- A tilting furnace is raised by two hydraulic cylinders. Each one's foot eye turns on a pin between two lugs on the fixed frame. Design the inner lug; the pin enters and is secured at the outer one.
- Datum: the top of the base plate, under the pin. The plate is 280 mm long and 164 mm wide, with the cylinder over its middle.
- Pin: 50 mm, its axis 60 mm above the plate. Its two bores must be in line.
- Eye: 60 mm wide, 45 mm in radius. The lug's inner face is 31 mm from the cylinder's middle plane.
- Load: the 110 mm plunger can see 130 bar, so 9503 mm² × 13 MPa = 124 kN, half of it on each lug. It presses toward the plate, from 10° one way to 12° the other.
- Heat, slag and dust.
- 120 a year.

The lug takes 62 kN from a 50 mm pin and passes it down into a plate 60 mm below.

- It is plasma cut from 25 mm S355 plate and welded on. The bearing pressure is 62 kN / (50 × 25 mm) = 50 MPa. Outside the lug, 26 mm of base plate remains for the weld.
- The bore is finished to 50 H8 in line with the outer lug's after welding, since welding would pull two finished bores out of line.
- The head has a radius of 55 mm, which leaves 30 mm of steel round the bore.
- Straight flanks run from the head to a base 160 mm long. At 12° the sideways part is 13 kN. At 60 mm height it bends the base with only 0.78 kNm / 106,700 mm³ = 7 MPa.
- There are no tapped holes, because the pin is secured at the outer lug.

CAD program (build123d, mm):

```python
"""Inner foot lug, drawn lying flat: its bore is on z, and its base, which stands on the base plate, is at y = -60."""

import math
from build123d import *

BASE_TUBE = (200, 200, 8, 16)
TUBE = BASE_TUBE[0]
LOW_PIN_Z = 280
CYLINDER_PIN = 50
LUG_R = 55
LUG_T = 25
CLEVIS_PLATE, FOOT_LUG_BASE = (164, 280, 20), 160


def spread(count, pitch):
    return [(k - (count - 1) / 2) * pitch for k in range(count)]


def tangent(radius, point, side):
    """Where a line from the point touches a circle round the origin."""
    angle = math.atan2(point[1], point[0]) + side * math.acos(radius / math.hypot(*point))
    return radius * math.cos(angle), radius * math.sin(angle)


def keeper_bolts(pin, keeper):
    *_, depth, _, spacing, line = keeper
    return [(x, depth - pin / 2 - line) for x in spread(2, spacing)]


keeper = None
radius = LUG_R
base = FOOT_LUG_BASE
reach = LOW_PIN_Z - TUBE - CLEVIS_PLATE[2]
thick = LUG_T
pin = CYLINDER_PIN
keeper = keeper

with BuildPart() as ear:
    with BuildSketch():
        Circle(radius)
        left, right = (-base / 2, -reach), (base / 2, -reach)
        Polygon(left, right, tangent(radius, right, 1), tangent(radius, left, -1), align=None)
        with Locations((0, -reach - radius / 2)):
            Rectangle(base, radius, mode=Mode.SUBTRACT)
        Circle(pin / 2, mode=Mode.SUBTRACT)  # H8, bored in line after welding
        if keeper:
            with Locations(*keeper_bolts(pin, keeper)):
                Circle(keeper[4] / 2, mode=Mode.SUBTRACT)
    extrude(amount=thick)

result = ear.part
```
